The nose of a robotic mower rides on two casters. This part joins a caster's wheel to the chassis, and falls when the mower is lifted so that a sensor notices. Datum: the swivel axis, with heights from the ground.

- It slides in a plain bush, bore 8.06 mm, from 101 to 125 mm high, which turns endlessly with it in ball bearings.
- Under load it stands fully up. Lifted, it drops 10 mm by its weight and is caught there.
- A ring magnet, 10 x 4 x 3 mm, rides on its upper end, from 136 to 139 mm when up.
- The bush's housing, 27.5 mm across, hangs down to 88 mm.
- The wheel is 80 mm across and 36 wide, with two bearings of 8 mm bore. Its axle lies 26 mm behind the swivel axis and 40 mm high, centred sideways.
- Worst load: 150 N upward at the wheel, shock included.
- Wet grass and fertiliser. 100,000 a year.

Bush and wheel bearings both take 8 mm, so one bent rod can be axle, leg and swivel, with no weld to rust. I use bright 304 stainless rod with three right-angle bends of 12 mm radius.

The leg runs 41 mm to the side. That leaves the axle straight out to 29 mm, past the wheel and the cross hole at 20.5 that retains it. The upper crossbar, 80 mm high, clears the tyre by 3.7 mm and the housing by 4.

The worst moment is at the top of the leg: 150 N x 45.4 mm = 6.8 N m, or 135 MPa in an 8 mm rod, below even soft 304's 205 MPa.

The rod ends at 135 mm, 10 above the bush. A washer there, under an M4 screw that also holds the magnet, ends the drop. A third cross hole at 98.7 mm takes the pin that carries the load up into the bush.

CAD program (OpenSCAD, mm):

```openscad
// Caster stem.

$fn = 96;
eps = 0.01;

SIDES = [1, -1];
UP = [0, 0, 0];  // turns that lay a rod along z, x and y
ACROSS = [0, 90, 0];
ALONG = [-90, 0, 0];
CASTER_TRAIL = 26;
CASTER_R = 40;
CASTER_W = 36;
CASTER_DROP = 10;
STEM_D = 8;
STEM_BEND = 12;
STEM_SIDE = 41;
STEM_KNEE = 80;
STEM_END = -26;
CASTER_BEARING = [10, 13.5, 22, 6];
CASTER_BEARING_Z = [102, 119];
BUSH_FLANGE = [15, 1];
SHIM = [8, 12, 1];
CROSS_PIN = [2.5, 12];
STEM_TOP = CASTER_BEARING_Z[1] + CASTER_BEARING[3] + CASTER_DROP;

CASTER_HUB = CASTER_W / 2;
AXLE_PIN_X = CASTER_HUB + 0.3 + SHIM[2] + CROSS_PIN[0] / 2;
BUSH_Z = CASTER_BEARING_Z[0] - BUSH_FLANGE[1];
STEM_PIN_Z = BUSH_Z - SHIM[2] - CROSS_PIN[0] / 2;
STEM_TAP = 10;

STEM_FALL = STEM_KNEE - CASTER_R;
STEM_LEG = norm([CASTER_TRAIL, STEM_FALL]);  // sloping leg, corner to corner

// A round post or hole from a point along an axis.
module rod(at, d, length, axis = UP)
    translate(at) rotate(axis) cylinder(d = d, h = length);

// A quarter bend about a centre in the XY plane, starting at an angle.
module bend(at, start)
    translate(at) rotate([0, 0, start])
        rotate_extrude(angle = 90)
            translate([STEM_BEND, 0]) circle(d = STEM_D);

// The axle, the sloping leg and the knee, flat in the XY plane.
module fork() {
    rod([STEM_END, STEM_LEG, 0], STEM_D, STEM_SIDE - STEM_BEND - STEM_END + eps, ACROSS);
    bend([STEM_SIDE - STEM_BEND, STEM_LEG - STEM_BEND, 0], 0);
    rod([STEM_SIDE, STEM_BEND - eps, 0], STEM_D, STEM_LEG - 2 * STEM_BEND + 2 * eps, ALONG);
    bend([STEM_SIDE - STEM_BEND, STEM_BEND, 0], -90);
    rod([STEM_BEND - eps, 0, 0], STEM_D, STEM_SIDE - 2 * STEM_BEND + 2 * eps, ACROSS);
}

module stem() {
    difference() {
        union() {
            translate([0, 0, STEM_KNEE]) {
                rotate([-atan2(STEM_FALL, CASTER_TRAIL), 0, 0]) fork();
                rotate([90, 0, 0]) bend([STEM_BEND, STEM_BEND, 0], 180);
            }
            rod([0, 0, STEM_KNEE + STEM_BEND - eps], STEM_D, STEM_TOP - STEM_KNEE - STEM_BEND + eps);
        }
        for (side = SIDES)
            rod([side * AXLE_PIN_X, CASTER_TRAIL - 5, CASTER_R], CROSS_PIN[0], 10, ALONG);
        rod([-5, 0, STEM_PIN_Z], CROSS_PIN[0], 10, ACROSS);
        rod([0, 0, STEM_TOP - STEM_TAP], 4, STEM_TAP + eps);  // M4
    }
}

stem();
```
